Between gear and link of a collaborative robot's shoulder sits an elastic body whose strain tells the controller how hard the joint pushes. Heights count from the gear's output face.

- Gear side: sixteen M6 threads on a 122 mm circle, 18 mm below the face under clearance holes; a centring disc of 111 mm stands 3.3 mm proud.
- Link side: face at 18 mm, less a 0.15 mm shim. The link has a 36 mm centring bore, eight M8 screws on a 64 mm circle and a 5 mm dowel on the same circle.
- A 32 mm cable tube passes through the middle and is to be held here.
- Torque 470 Nm rated, 840 Nm peak. The link's tilting moment, also up to 840 Nm, goes through the same body and should disturb the reading little.
- Two independent channels, with strain gauges of 5.6 × 4 mm.
- 2,000 a year, in a dry space.

The body must give to torque and stand stiff against tilt. Eight radial spokes do that when they're thin and tall: 4 mm thick and 13.5 mm high, between a hub of 80 mm and a rim that starts at 109 mm.

At 840 Nm each spoke takes 840 / (8 × 0.047) = 2.2 kN. Just inside the corner radius, 4 mm from the spoke's middle and 4.2 mm thick, that bends it to 2,200 × 4 × 6 / (13.5 × 4.2²), about 220 MPa. Full tilt at the same moment adds about 150. Heat-treated 42CrMo4 yields at about 550 MPa in this size, and it springs back cleanly, which aluminium does less well.

The blank is turned and the windows are milled with 4.25 mm corners. That leaves a 6 mm flat on each flank for a gauge, half way up, where tilt strains it least. The rim's screw heads are sunk. The hub is threaded right through for the M8 screws, and a 3 mm boss centres the link. The bore is slightly under the tube's size, so a groove in the tube snaps into it.

The model, in CadQuery:

```python
"""Large torque sensor. Rim and hub joined by thin, tall spokes, which give to torque and are stiff against tilt.

z points toward the link and counts from the face of the housing to which the drive is bolted: the gear's output face lies at z = 67, the link's face at z = 85."""

import math
import cadquery as cq

PITCH = {5: 0.8, 6: 1, 8: 1.25}
CLEAR = {5: 5.5, 6: 6.6, 8: 9}
HEAD = {5: 8.5, 6: 10, 8: 13}
DRILL_POINT = 140
PILOT_PLAY = 0.025
PRESS = 0.02
GEAR_PLAY = 0.01
SENSOR_BOSS, SENSOR_SKIRT, SPOKES, SPOKE_FLAT = 3, 3.5, 8, 6
SHIM = 0.15
DOWEL_PRESS = 0.02
TUBE_STEP = 0.3

gear_screw = 6
spline, spline_bolts = 67.5, 61
tube = 16
sensor_rim, sensor_height = 54.5, 18  # torque sensor
hub, hub_bolts, hub_screw, hub_count = 40, 32, 8, 8
spoke = 4
dowel = 5

gear_top = 67
web_seat = gear_top + sensor_height
hub_top = web_seat - SHIM
window_corner = (sensor_rim - hub - SPOKE_FLAT) / 2
gear_cover = sensor_rim + 1
disc_bottom = gear_top + SENSOR_SKIRT
disc_top = web_seat - 1


def polar(r, angle):
    return r * math.cos(math.radians(angle)), r * math.sin(math.radians(angle))


def torque_sensor_outline():
    """The turned outline as (radius, z)."""
    bore, boss = tube - TUBE_STEP - 2 * PRESS, tube + 2 - PILOT_PLAY
    nest, edge = gear_cover + GEAR_PLAY + PILOT_PLAY, spline + 1
    top = web_seat + SENSOR_BOSS
    return [(bore, top), (boss - 0.5, top), (boss, top - 0.5), (boss, hub_top),
            (hub - 0.5, hub_top), (hub - 0.2, hub_top - 0.3), (hub - 0.2, disc_top),
            (edge - 0.3, disc_top), (edge, disc_top - 0.3), (edge, gear_top),
            (nest + 0.3, gear_top), (nest, gear_top + 0.3), (nest, disc_bottom), (bore, disc_bottom)]


def sensor_window():
    """The window between the first two spokes."""
    corner, side, pitch = window_corner, spoke / 2 + window_corner, 360 / SPOKES
    near, far = (math.degrees(math.asin(side / r)) for r in (hub + corner, sensor_rim - corner))
    root, tip = ((side / math.tan(math.radians(angle)), spoke / 2) for angle in (near, far))

    def twin(p):
        return polar(math.hypot(*p), pitch - math.degrees(math.atan2(p[1], p[0])))

    return (
        cq.Workplane("XY", origin=(0, 0, gear_top))
        .moveTo(*root)
        .lineTo(*tip)
        .tangentArcPoint(polar(sensor_rim, far), relative=False)
        .threePointArc(polar(sensor_rim, pitch / 2), polar(sensor_rim, pitch - far))
        .tangentArcPoint(twin(tip), relative=False)
        .lineTo(*twin(root))
        .tangentArcPoint(polar(hub, pitch - near), relative=False)
        .threePointArc(polar(hub, pitch / 2), polar(hub, near))
        .tangentArcPoint(root, relative=False)
        .close()
        .extrude(disc_top - gear_top)
    )


def dowel_drill():
    """The reamed hole for a pressed dowel, with the drill's point below it."""
    d, depth = dowel - DOWEL_PRESS, dowel + 1.5
    core, deep = round(d - 0.2, 1), depth + 1
    point = core / 2 / math.tan(math.radians(DRILL_POINT / 2))
    return (
        cq.Workplane("XZ")
        .polyline([(0, 0), (d / 2, 0), (d / 2, -depth), (core / 2, -depth), (core / 2, -deep), (0, -deep - point)])
        .close()
        .revolve(360, (0, 0), (0, 1))
    )


sensor = cq.Workplane("XZ").polyline(torque_sensor_outline()).close().revolve(360, (0, 0), (0, 1))

window = sensor_window()
for k in range(SPOKES):
    sensor = sensor.cut(window.rotate((0, 0, 0), (0, 0, 1), k * 360 / SPOKES))

# rim screws, heads sunk into the disc
sensor = (
    sensor.copyWorkplane(cq.Workplane("XY", origin=(0, 0, disc_top)))
    .polarArray(spline_bolts, 90 / SPOKES, 360, 2 * SPOKES)
    .cboreHole(CLEAR[gear_screw], HEAD[gear_screw] + 0.5, gear_screw + 0.5)
)

# threads of the hub screws
sensor = (
    sensor.copyWorkplane(cq.Workplane("XY", origin=(0, 0, hub_top)))
    .polarArray(hub_bolts, 90 + 180 / hub_count, 360, hub_count)
    .hole(hub_screw)
)

sensor = sensor.cut(dowel_drill().translate((0, hub_bolts, hub_top)))

result = sensor
```
